- Rigid centre of a toy car's rear wheel; it carries a soft tyre and is pushed onto the axle by hand.
- Datum: wheel axis, z = 0 at the tyre's mid-plane, outboard positive.
- Axle: cross-shaped, 7.7 mm across with arms 2.4 mm thick; it ends at z = 5. It must drive the wheel without screws.
- Tyre: seat 54.8 mm across before stretching, from z = -4 to 1, and to be stretched by about 1 mm. Its lip lies against an outboard face at z = 1, inward to 50 mm across.
- The next hub on the axle ends at z = -9.
- A 4 mm crank pin fits 20 mm from the axis.
- Load: 5 N of car weight. Wet floors.
- 60,000 a year.

Five newtons is little, so mass and even cooling decide the shape. The hub is injection moulded in ABS as a 2 mm web with a 2 mm rim, 56 mm across and 5 mm deep. That stretches the tyre by 1.2 mm.

Eight ribs, 1.4 mm thick and 2 mm high, stiffen the web. They end 24.5 mm from the axis, just inside the tyre's lip. The crank hole lies between two ribs in a small boss.

The centre is 12 mm across and 10 mm long, for a steady seat on the axle, and ends flush with it. Its cross bore is 7.65 mm across, so it grips only the tips of the arms; the slots have 0.04 mm of play. That should keep the push near 40 N, to be tested. Both mouths widen as a lead-in, and four small pockets between the arms core the thick corners.

The part in FreeCAD (millimetres):

```python
"""Wheel hub."""

from math import cos, radians, sin, tan

import FreeCAD as App
import Part
from FreeCAD import Vector

HOLE_FLARE = 0.08
LEAD_IN = 0.4
ROUND_DRAFT = 1.3
CORING_D = 1.6
AXLE_D = 7.7
AXLE_ARM = 2.4
HUB_D, HUB_L, HUB_CORING = 12, 10, 5.8
HUB_GRIP, HUB_PLAY = 0.05, 0.04  # a hub grips only the tips of the axle's arms, and goes on with about 40 N
CRANK_D = 4
TYRE_LIP_D = 50
RIM_D, RIM_L, WEB_T, WHEEL_RIBS, RIB_T, RIB_H, WHEEL_CRANK_R = 56, 5, 2, 8, 1.4, 2, 20
ORIGIN, Z = Vector(0, 0, 0), Vector(0, 0, 1)


def polar(r, angle):
    return r * cos(radians(angle)), r * sin(radians(angle))


def polygon(*points):
    return Part.Face(Part.makePolygon([Vector(*p) for p in points + points[:1]]))


def turned(*points):
    """Half a section, as (radius, z) corners, revolved about Z."""
    return polygon(*[(r, 0, z) for r, z in points]).revolve(ORIGIN, Z, 360)


def cross(across, arm, z, length):
    """The four-armed room of the hub's bore."""
    side = across + 1
    bar = Part.makeBox(side, arm, length, Vector(-side / 2, -arm / 2, z))
    bars = bar.fuse(bar.rotated(ORIGIN, Z, 90)).removeSplitter()
    # the seam lies between the arms
    tips = Part.makeCylinder(across / 2, length, Vector(0, 0, z)).rotated(ORIGIN, Z, 45)
    return bars.common(tips)


def lower_flare(across, arm, z, depth):
    """A cross that narrows upwards from z, with conical inner corners."""
    a, r = arm / 2, across / 2
    inset = depth * tan(radians(2 * ROUND_DRAFT))
    end = z + depth
    corner = Part.makeBox(across, across, depth, Vector(a, a, z))
    along_x = polygon((a, a, z), (a, a, end), (a, a - inset, end)).extrude(Vector(across, 0, 0))
    along_y = polygon((a, a, z), (a - inset, a, end), (a, a, end)).extrude(Vector(0, across, 0))
    apex = Vector(a, a, z)
    bend = Part.makeCone(0, inset, depth, apex, Z, 90).rotated(apex, Z, 180)
    corner = corner.multiFuse([along_x, along_y, bend]).removeSplitter()
    room = Part.makeCone(r, r - inset, depth, Vector(0, 0, z)).rotated(ORIGIN, Z, 45)
    for i in range(4):
        room = room.cut(corner.rotated(ORIGIN, Z, 90 * i))
    return room


def upper_flare(across, arm, z, depth):
    """A cross that narrows downwards from z, with sharp inner corners."""
    a, r = arm / 2, across / 2
    inset = depth * tan(radians(2 * ROUND_DRAFT))
    end = z - depth
    bar = polygon(
        (-across, a, z), (-across, -a, z), (-across, inset - a, end), (-across, a - inset, end)
    ).extrude(Vector(2 * across, 0, 0))
    bars = bar.fuse(bar.rotated(ORIGIN, Z, 90)).removeSplitter()
    tips = Part.makeCone(r - inset, r, depth, Vector(0, 0, end)).rotated(ORIGIN, Z, 45)
    return bars.common(tips)


def hub_bore(z0, z1):
    """The room of a cross bore, and of the four pockets between its arms, which taper to the middle."""
    r, middle = CORING_D / 2, (z0 + z1) / 2
    pocket = turned((0, z1), (r, z1), (r - 0.1, middle), (r, z0), (0, z0))
    room = cross(AXLE_D - HUB_GRIP, AXLE_ARM + HUB_PLAY, z0, z1 - z0)
    across, arm = AXLE_D + 2.5 * HOLE_FLARE, AXLE_ARM + HUB_PLAY + 3 * HOLE_FLARE
    depth = (z1 - z0) * 0.3
    pieces = [lower_flare(across, arm, z0, depth), upper_flare(across, arm, z1, depth)]
    for x in (-HUB_CORING / 2, HUB_CORING / 2):
        for y in (-HUB_CORING / 2, HUB_CORING / 2):
            pieces.append(pocket.translated(Vector(x, y, 0)))
    return room.multiFuse(pieces).removeSplitter()


top, rim = WEB_T / 2, RIM_D / 2
part = turned(
    (0, top),
    (rim, top),
    (rim, -top),
    (rim - 0.1, top - RIM_L + LEAD_IN),
    (rim - 0.1 - LEAD_IN, top - RIM_L),
    (rim - WEB_T, top - RIM_L),
    (rim - WEB_T - 0.15, -top),
    (0, -top),
)

added = []
hub_r = HUB_D / 2 + 0.1
for end in (-1, 1):
    added.append(
        Part.makeCone(hub_r, hub_r - HUB_L / 2 * tan(radians(ROUND_DRAFT)), HUB_L / 2, ORIGIN, Vector(0, 0, end))
    )

rib = Part.makeBox((TYRE_LIP_D - HUB_D) / 2, RIB_T, RIB_H, Vector(HUB_D / 2 - 0.5, -RIB_T / 2, top))
for i in range(WHEEL_RIBS):
    added.append(rib.rotated(ORIGIN, Z, i * 360 / WHEEL_RIBS))

x, y = polar(WHEEL_CRANK_R, 180 / WHEEL_RIBS)
added.append(Part.makeCylinder(CRANK_D / 2 + 1, RIB_H, Vector(x, y, top)))

part = part.multiFuse(added).removeSplitter()
part = part.cut(hub_bore(-HUB_L / 2, HUB_L / 2))
part = part.cut(Part.makeCylinder(CRANK_D / 2, HUB_L, Vector(x, y, top - HUB_L / 2)))

result = part.removeSplitter()
Part.show(result)
```
